After each open vial, a blood analyser must rinse the outside of its sampling probe, an upright steel tube 3 mm across, without dripping. The part asked for slides 65 mm along the probe on a lift's arm, whose upright face stands 14 mm behind the probe's axis; at the bottom of its travel its lower face lies 7 mm below the probe's tip, and when raised it has 18 mm free in front of the axis. It connects to a diluent hose and a suction hose through M3 barbs with threads 3.5 mm long, one from each side, and meets blood, saline and cleaner. Some 300 are built a year.

Liquid must wet the probe all round and leave before it falls. A block with a close bore does that: 3.4 mm round the 3 mm probe leaves a 0.2 mm film gap.

Rinse enters 16 mm above the lower face, suction leaves at 4 mm. At the bottom of travel these lie 9 mm above and 3 mm below the probe's tip, so the tip itself is washed and the last drop is sucked off beneath it. Drip-free working is to be tested.

I mill it from acrylic, because a clear block shows blood left inside. It measures 21 x 20 x 20 mm and reaches 7 mm in front of the probe. Each port is tapped M3 for 5 mm and narrows to 1.2 mm before the bore.

Two long screws pass from front to back, 5.5 mm either side of the axis and midway between the ports, leaving about 2 mm of wall to the bore.

CAD program (CadQuery, mm):

```python
"""Wash collar. About the probe: the rinse enters above, and is sucked off below."""

import cadquery as cq

COLLAR_X = -14
COLLAR_D = 21
COLLAR_SCREWS = [(-5.5, 10), (5.5, 10)]
COLLAR_PORTS = ((-1, 16), (1, 4))

collar = (
    cq.Workplane("XY", origin=(COLLAR_X, 0, 0))
    .box(COLLAR_D, 20, 20, centered=(False, True, False))
    .edges("|Z")
    .fillet(1)
)
collar = collar.cut(cq.Workplane("XY").circle(3.4 / 2).extrude(20))
collar = collar.cut(
    cq.Workplane("YZ", origin=(COLLAR_X, 0, 0))
    .pushPoints(COLLAR_SCREWS)
    .circle(3.4 / 2)
    .extrude(COLLAR_D)
)
for side, z in COLLAR_PORTS:
    port = cq.Workplane("XZ", origin=(0, side * 10, z))
    collar = collar.cut(port.circle(3 / 2).extrude(side * 5))
    collar = collar.cut(port.circle(1.2 / 2).extrude(side * 10))

result = collar
```
